This is the main body of a free-standing control cabinet, 1,230 mm wide, 470 deep and 1,540 high, without its legs. It gives the floor, back and roof. Separate 2 mm side walls close both ends within that width, and doors close the front.

Datum is the middle of the back's outer face, at the floor. The roof takes two M12 lifting eyes, 550 mm left and right and 235 forward. They lift about 150 kg, and a 4 mm plate on the roof shares the load. In the floor, 36 mm forward, come an M20 cable gland 400 mm to the left, and grommets for 40 mm holes 70 mm to each side. About 3 kg of control gear hangs on the back and gives off some 50 W. No finger may get in. It stands in a dry hall. We need 60 a year.

Floor, back and roof are one 2 mm mild steel sheet with two bends, instead of three sheets with two long seams. The blank is about 1,226 by 2,473 mm, so it still comes out of a standard sheet of 1,250 by 2,500. The length of 1,226 leaves 2 mm at each end for the side walls.

All openings are laser-cut before bending: 13.5 mm holes for the eyes, 20.5 mm for the gland and two of 40 mm for the grommets.

The heat leaves by convection through the back. Ten slots start 120 mm above the floor, and ten end 120 mm below the roof, so the air crosses the gear on its way up. Each slot is 220 by 8 mm, too narrow for a finger, and each group opens 17,600 mm². The shell is powder-coated once the cabinet is welded.

The part in CadQuery (millimetres):

```python
"""PLC shell. Floor, back and roof in one."""

import cadquery as cq

CLEAR = {3: 3.4, 4: 4.5, 5: 5.5, 6: 6.6, 8: 9, 10: 11, 12: 13.5, 16: 17.5, 20: 24}
PLC = (1230, 470, 1540)
EYES_AT = [(-550, -235), (550, -235)]
GLAND_D = 40
PLC_GLANDS = {"mains": -400, "left": -70, "right": 70}
PLC_GLAND_Y = -36
VENT, VENT_PITCH, VENT_ROWS, VENTS_X, VENT_INSET = (220, 8), 20, 5, (-130, 130), 120  # in the back, low and high
MAINS_GLAND_D = 20

SHEET, BEND_R = 2, 2


def channel(length, depth, height):
    """A sheet that is bent to a U, open toward -y, with its back at y = 0."""
    outer = (
        cq.Workplane("XY", origin=(0, -depth, 0))
        .box(length, depth, height, centered=(True, False, False))
        .edges("|X and >Y")
        .fillet(BEND_R + SHEET)
    )
    inner = (
        cq.Workplane("XY", origin=(0, -depth, SHEET))
        .box(length, depth - SHEET, height - 2 * SHEET, centered=(True, False, False))
        .edges("|X and >Y")
        .fillet(BEND_R)
    )
    return outer.cut(inner)


def vents(height):
    rows = [end + side * VENT_PITCH * k for end, side in ((VENT_INSET, 1), (height - VENT_INSET, -1)) for k in range(VENT_ROWS)]
    return cq.Workplane("XZ").pushPoints([(x, z) for x in VENTS_X for z in rows]).rect(*VENT).extrude(SHEET)


width, depth, height = PLC
shell = channel(width - 2 * SHEET, depth, height)
shell = shell.cut(
    cq.Workplane("XY", origin=(0, 0, height - SHEET)).pushPoints(EYES_AT).circle(CLEAR[12] / 2).extrude(SHEET)
)
for name, x in PLC_GLANDS.items():
    gland_d = MAINS_GLAND_D + 0.5 if name == "mains" else GLAND_D
    shell = shell.cut(cq.Workplane("XY").center(x, PLC_GLAND_Y).circle(gland_d / 2).extrude(SHEET))
shell = shell.cut(vents(height))

result = shell
```
